A pair of light body panels hangs beside each track of a toy vehicle. This part carries them from the frame, past a box that is in the way.

- Datum: the first fixing hole; distances run rearward and up.
- Frame pins, 4.8 mm, enter from the outer side at 0 and 8 mm back, both at height 0.
- Panel pins enter from the same side at 24 and 48 mm back, both 8 mm down.
- The part's layer is 8 mm deep; pins need holes of 4.9 mm with 6.1 x 0.8 mm counterbores.
- The box reaches back to 12 mm, with its top 4.0 mm below the datum.
- Worst load: 3 N down on the panels' end, 28 mm behind the last pin.
- Spare positions should stay usable on the kit's 8 mm grid.
- 40,000 a year.

The panels hang one grid row lower than the fixing, but the box blocks that row at first. So the beam runs straight for three holes, steps down one row over the next 8 mm, and goes on for four more. With a width of 7.4 mm its underside passes 0.3 mm over the box.

All seven holes are standard pin holes, so three stay free for the builder.

The highest moment is at the second hole: 3 N x 68 mm = 204 N mm. The section left beside the hole and its counterbores has about 172 mm⁴, which gives 204 x 3.7 / 172 = 4.4 MPa. ABS carries that easily.

It is injection moulded, parted at the waist of the holes, without slides. Pockets between the holes leave a 2.6 mm web. A 3 x 4.9 mm window through the slanting part keeps the wall there near 1.2 mm, so that it does not sink.

The model, in CadQuery:

```python
"""Cranked beam."""

from math import atan2, degrees, hypot, radians, tan
import cadquery as cq

M = 8
THICK, WIDE = 7.8, 7.4  # a beam along its holes, and across them
FACE = THICK / 2
HOLE = 4.9
RECESS = 6.1
SEAT = 3.1  # from the middle of a hole to the floor of its counterbore
DRAFT = 0.7  # on beams, frames and cores
SLOPE = tan(radians(DRAFT))


def waisted(length, width, half=FACE):
    """A window that both halves of the mould form, narrowest at the parting."""
    grow = 2 * half * SLOPE
    return (
        cq.Workplane("XY")
        .rect(length, width)
        .workplane(offset=half)
        .rect(length + grow, width + grow)
        .loft(ruled=True)
        .mirror("XY", union=True)
    )


def pin_hole(slope=SLOPE):
    """The system's pin hole, counterbored at both ends."""
    half = [(HOLE / 2 + SEAT * slope, SEAT), (RECESS / 2 - 0.02, SEAT), (RECESS / 2, FACE + 0.1), (0, FACE + 0.1)]
    profile = [*[(r, -z) for r, z in half[::-1]], (HOLE / 2, 0), *half]
    return cq.Workplane("XZ").polyline(profile).close().revolve(360, (0, 0, 0), (0, 1, 0))


def beam_pockets():
    """The pockets in both faces of a beam, between two holes."""
    floor, high = 1.3, FACE - 1.2
    low = (WIDE - 2.5) / 2
    top = low + high * SLOPE
    bosses = (
        cq.Workplane("XY", origin=(-M / 2, 0, floor)).circle(3.6).extrude(high, taper=DRAFT)
        .union(cq.Workplane("XY", origin=(M / 2, 0, floor)).circle(3.6).extrude(high, taper=DRAFT))
    )
    return (
        cq.Workplane("YZ")
        .polyline([(-low, floor), (low, floor), (top, floor + high), (-top, floor + high)])
        .close()
        .extrude(M / 4, both=True)
        .cut(bosses)
        .mirror("XY", union=True)
    )


def beam(holes):
    """A beam through the given holes."""
    bends = [holes[0], *[b for a, b, c in zip(holes, holes[1:], holes[2:]) if abs(a[1] + c[1] - 2 * b[1]) > 0.01], holes[-1]]
    part = cq.Workplane("XY")
    for a, b in zip(bends, bends[1:]):
        dx, dy = b[0] - a[0], b[1] - a[1]
        part = part.union(
            cq.Workplane("XY", origin=((a[0] + b[0]) / 2, (a[1] + b[1]) / 2, 0))
            .slot2D(hypot(dx, dy) + WIDE, WIDE, degrees(atan2(dy, dx)))
            .extrude(FACE, taper=DRAFT)
        )
    part = part.mirror("XY", union=True)

    pockets = beam_pockets()
    for a, b in zip(holes, holes[1:]):
        if a[1] == b[1]:
            part = part.cut(pockets.translate(((a[0] + b[0]) / 2, a[1], 0)))

    pin = pin_hole()
    for x, y in holes:
        part = part.cut(pin.translate((x, y, 0)))
    return part


def row(count):
    return tuple((M * k, 0) for k in range(count))


window = (
    waisted(3, WIDE - 2.5, FACE + 0.1)
    .rotate((0, 0, 0), (0, 0, 1), -45)
    .translate((2.5 * M, -M / 2, 0))
)
cranked = beam((*row(3), *[(M * k, -M) for k in range(3, 7)])).cut(window)

result = cranked
```
